Design the fixed drawing surface of an A3 plotter, 1,500 a year. Sizes are from its centre: x right, y rearward.

- It rests on two 20 mm wide crossbars at y -260 and 185.5, and on leg tabs at its rear corners. M4 screws: x ±170, y ±260.
- Paper clip: M4 at x -45.5 and 27.5, y 185.5.
- Circuit board below: M3 at (-61, 256.5), (-10, 256.5), (-57.5, 210), (-13.5, 210).
- Button caps, 6.5 across: x -40, -17.5, -1, y 234.5. Lamps, 4.2 across: same x, y 243.5.
- Snap-in switch, cut-out 19.3 x 13: (-109.5, 239).
- Wheels pass at x ±185.

The sheet, 297 x 420, has its rear left corner at (-145, 167). Show its place and a centimetre scale that hands won't rub off, with nothing under the pen. A hand leans on the middle with 200 N. Keep it below 5.5 kg.

A flat plate with many openings suits the laser. I make it 360 x 540 mm, which covers all the supports and stays 5 mm inside the wheels.

Thickness follows from the hand. Over the 425 mm between crossbars, 200 N gives 39 MPa in 3 mm steel and about 1.9 mm of spring; 2 mm would spring 6.5 mm. The 3 mm plate weighs 4.6 kg, and 4 mm would weigh 6.1, over the limit. Aluminium of 3 mm would bend three times as far.

The scale is V-engraved, 0.7 mm wide and 0.35 deep, on a router that locates the plate by its screw holes; then the bed is painted. Ticks and border lie round the drawing field, with two extra lines in the left margin, so only the sheet's outermost 0.35 mm lies over a groove. The front ticks run to x 145, 29 cm along the 29.7 cm sheet; ending at x 135 would leave out its last whole centimetre.

Screw holes are 4.5 and 3.4 mm. The button holes are 7.5 mm, which leaves 0.5 mm round each cap.

CAD program (build123d, mm):

```python
"""Bed."""

from build123d import *

PROFILE = 20
HALF = PROFILE / 2
CLEAR = {2: 2.4, 2.5: 2.9, 3: 3.4, 4: 4.5, 5: 5.5}  # clearance holes, ISO 273
RAIL_X, RAIL_L = 190, 540
CROSS_L = 2 * RAIL_X - PROFILE
REAR_CROSS_Y = 185.5  # under the paper clip, ahead of the board
BED_W, BED_L, BED_CORNER = CROSS_L, RAIL_L, 1.5
BED_T = 3
BED_SCREW_X, BED_SCREW_Y = BED_W / 2 - HALF, BED_L / 2 - HALF
GRID_X, GRID_Y = -165, 167  # rear left corner
CELL, COLUMNS, ROWS, BORDER_W = 10, 31, 42, 325  # the last column ends at the sheet's 29 cm mark
MARGIN = 2  # columns left of the sheet; the grid's lines stop here, so that the bed is smooth under the paper
INCH, TICK_L = 25.4, 4
LINE_W, LINE_DEPTH = 0.7, 0.35
CLIP_X = -9
CLIP_HOLES = 73
CLIP_SCREWS = [(CLIP_X + side * CLIP_HOLES / 2, REAR_CROSS_Y) for side in (-1, 1)]
ROCKER_AT = (-109.5, 239)
ROCKER_CUT = (19.3, 13)
BUTTON_X, BUTTON_Y, LAMP_Y = (-40, -17.5, -1), 234.5, 243.5
BUTTON_HOLE = 7.5
LAMP_HOLE = 4.5
BOARD_SCREWS = [(-61, 256.5), (-10, 256.5), (-57.5, 210), (-13.5, 210)]
X, Y, Z = Vector(1, 0, 0), Vector(0, 1, 0), Vector(0, 0, 1)


def bed_blank():
    with BuildSketch() as blank:
        RectangleRounded(BED_W, BED_L, BED_CORNER)
        with GridLocations(2 * BED_SCREW_X, 2 * BED_SCREW_Y, 2, 2):
            Circle(CLEAR[4] / 2, mode=Mode.SUBTRACT)
        with Locations(CLIP_SCREWS):
            Circle(CLEAR[4] / 2, mode=Mode.SUBTRACT)
        with Locations(BOARD_SCREWS):
            Circle(CLEAR[3] / 2, mode=Mode.SUBTRACT)
        with Locations([(x, BUTTON_Y) for x in BUTTON_X]):
            Circle(BUTTON_HOLE / 2, mode=Mode.SUBTRACT)
        with Locations([(x, LAMP_Y) for x in BUTTON_X]):
            Circle(LAMP_HOLE / 2, mode=Mode.SUBTRACT)
        with Locations(ROCKER_AT):
            Rectangle(*ROCKER_CUT, mode=Mode.SUBTRACT)
    return blank.face()


GRID_CORNER, GRID_L = Vector(GRID_X, GRID_Y), ROWS * CELL
SCALE = [
    ("border lines across", GRID_CORNER, X * BORDER_W, -Y * GRID_L, 2),
    ("centimetre ticks at the left", GRID_CORNER - Y * CELL, X * MARGIN * CELL, -Y * CELL, ROWS - 1),
    ("inch ticks at the left", GRID_CORNER, -X * TICK_L, -Y * INCH, int(GRID_L / INCH) + 1),
    ("border lines along", GRID_CORNER, -Y * GRID_L, X * BORDER_W, 2),
    ("margin lines up to the sheet's edge", GRID_CORNER + X * CELL, -Y * GRID_L, X * CELL, MARGIN),
    ("centimetre ticks at the front", GRID_CORNER - Y * GRID_L + X * (MARGIN + 1) * CELL, -Y * TICK_L, X * CELL, COLUMNS - MARGIN),
    ("inch ticks at the rear", GRID_CORNER, Y * TICK_L, X * INCH, int(BORDER_W / INCH) + 1),
]


def engraved(start, run):
    """The V-shaped trace of one line, to subtract."""
    over, side, deep = run.normalized() * LINE_W / 2, run.normalized().cross(Z) * LINE_W, Z * LINE_DEPTH
    return Solid.extrude(Face(Wire.make_polygon([start - over + p for p in (-deep, deep + side, deep - side)])), run + over * 2)


with BuildPart() as bed:
    extrude(bed_blank(), BED_T, Z)
    for rows in (SCALE[:3], SCALE[3:]):
        add([engraved(start + step * k + Z * BED_T, run) for _, start, run, step, count in rows for k in range(count)], mode=Mode.SUBTRACT, clean=False)

result = bed.part
```
